Job: make the sliding lock button of a pair of garden shears click into its two end positions and stay there. Datum: the front face of a steel track plate, 0.8 mm thick, lying on the jaw.

- The plate's window is 6 mm wide at both ends of the 7 mm travel, and narrows to 4.1 mm between them over 35° ramps.
- The button's stem, 3.55 mm across, passes through the window and carries this part along; the part must rise and fall on it.
- A coil spring, 6 mm outside with 0.55 mm wire, presses down on it with about 5.5 N.
- The button's hollow surrounds it: 8.2 mm across at 0.3 mm above the plate, narrowing to 6.6 mm at 4.75 mm. The spring needs 3.8 mm of that height.
- Thumb force stays below 15 N, dry or gritty, from -20 to 60 °C.
- 200,000 a year.

A cone gives both the click and a soft start to it. The nose is 4.7 mm across, wider than the 4.1 mm waist, so it must climb right out of the window to pass. In the 6 mm ends it sinks 0.65 × tan 40° ≈ 0.55 mm, and so stays 0.25 mm above the jaw.

On the ramps the climb is sin 35° × tan 40° ≈ 0.48 mm per millimetre of travel. Against 5.5 N, and somewhat more as the spring is squeezed further, that is about 3 N before friction, which leaves room under the 15 N limit.

Acetal slides well on steel without grease and keeps its shape over this temperature range. The part is injection moulded.

Above the cone a rim 6.6 mm across and 0.7 mm thick carries the spring. With the washer seated, its top is 0.95 mm above the plate, which leaves the spring its 3.8 mm. The 3.8 mm bore lets it rise freely on the stem.

The model, in CadQuery:

```python
"""Drag washer. The detent: its nose sits in the plate's window, and climbs over the waist.

z = 0 is the flat end of the nose, 0.55 mm behind the plate's front face when seated; z points away from the jaw.
"""

from math import radians, tan
import cadquery as cq

WASHER_D, WASHER_BORE, WASHER_T, NOSE_D, NOSE_ANGLE = 6.6, 3.8, 0.7, 4.7, 40  # its conical nose clicks into the plate
NOSE_H = (WASHER_D - NOSE_D) / 2 * tan(radians(NOSE_ANGLE))

bore, rim, top = WASHER_BORE / 2, WASHER_D / 2, NOSE_H + WASHER_T
washer = (
    cq.Workplane("XZ")
    .polyline([(bore, 0), (NOSE_D / 2, 0), (rim, NOSE_H), (rim, top), (bore, top)])
    .close()
    .revolve(360, (0, 0, 0), (0, 1, 0))
)

result = washer
```
